In a stair-climbing chair a pedal pushes a caster carrier down through a rod, and a gas spring draws it up again. At three joints we need a pivot that stands out from one side of a 5 mm steel plate and becomes part of it for good. At two of them the plate's back swings past the chair's frame with a gap of only 1.5 mm. The rod and the spring's eye are both 8 mm thick, with bores of 10.04 and 10.05 mm. Taking the plate's face as zero, their near side has to run 12 mm out. The rod carries up to about 1 kN; the spring 60 N. Both swing through part of a turn and must come off for repair while the plate stays in place. 600 a year.

The pivot is held at one end only, so the joint to the plate decides its shape. A 10 mm spigot, 5 mm long, fills a hole in the plate and ends flush with its back. A collar of 16 mm diameter seats on the plate's face and carries the rod 12 mm out. A 3 mm fillet weld runs all round the collar's foot; a bead on the spigot's end could scrape on the frame.

The rod's middle is 16.3 mm from the plate: 1 kN x 16.3 mm = 16.3 N m. In the collar that is 41 MPa, in the weld's 2.1 mm throat 39 MPa, and even if the spigot alone had to hold it, 166 MPa. S355 takes that and welds well.

The journal is 9.96 mm in diameter, 0.08 under the smaller bore, and 8.6 mm long, so an 8 mm rod has 0.6 mm of side play. A groove of 8 mm diameter beyond it takes an E-clip, which comes off with a screwdriver. The pin is turned from bright bar, and the journal stays bare when the welded assembly is powder coated.

CAD program (CadQuery, mm):

```python
"""Link pin. z = 0 is the collar's outer face, where the journal begins; the plate's face lies at z = -12."""

import cadquery as cq

LUG_T = 5
ROD_T = 8
PIN_COLLAR = 12
PIN_JOURNAL = ROD_T + 0.6
PIN_GROOVE = (8, 1.05)

SPIGOT_R = 10 / 2
COLLAR_R = 16 / 2
JOURNAL_R = 9.96 / 2
GROOVE_R = PIN_GROOVE[0] / 2
CHAMFER = 0.5

bottom = -PIN_COLLAR - LUG_T
top = PIN_JOURNAL + 3.5

# Half section as (radius, z)
profile = [
    (0, bottom),
    (SPIGOT_R - CHAMFER, bottom),
    (SPIGOT_R, bottom + CHAMFER),
    (SPIGOT_R, -PIN_COLLAR),
    (COLLAR_R, -PIN_COLLAR),
    (COLLAR_R, -CHAMFER),
    (COLLAR_R - CHAMFER, 0),
    (JOURNAL_R, 0),
    (JOURNAL_R, PIN_JOURNAL),
    (GROOVE_R, PIN_JOURNAL),
    (GROOVE_R, PIN_JOURNAL + PIN_GROOVE[1]),
    (JOURNAL_R, PIN_JOURNAL + PIN_GROOVE[1]),
    (JOURNAL_R, top - CHAMFER),
    (JOURNAL_R - CHAMFER, top),
    (0, top),
]

result = cq.Workplane("XZ").polyline(profile).close().revolve(360, (0, 0), (0, 1))
```
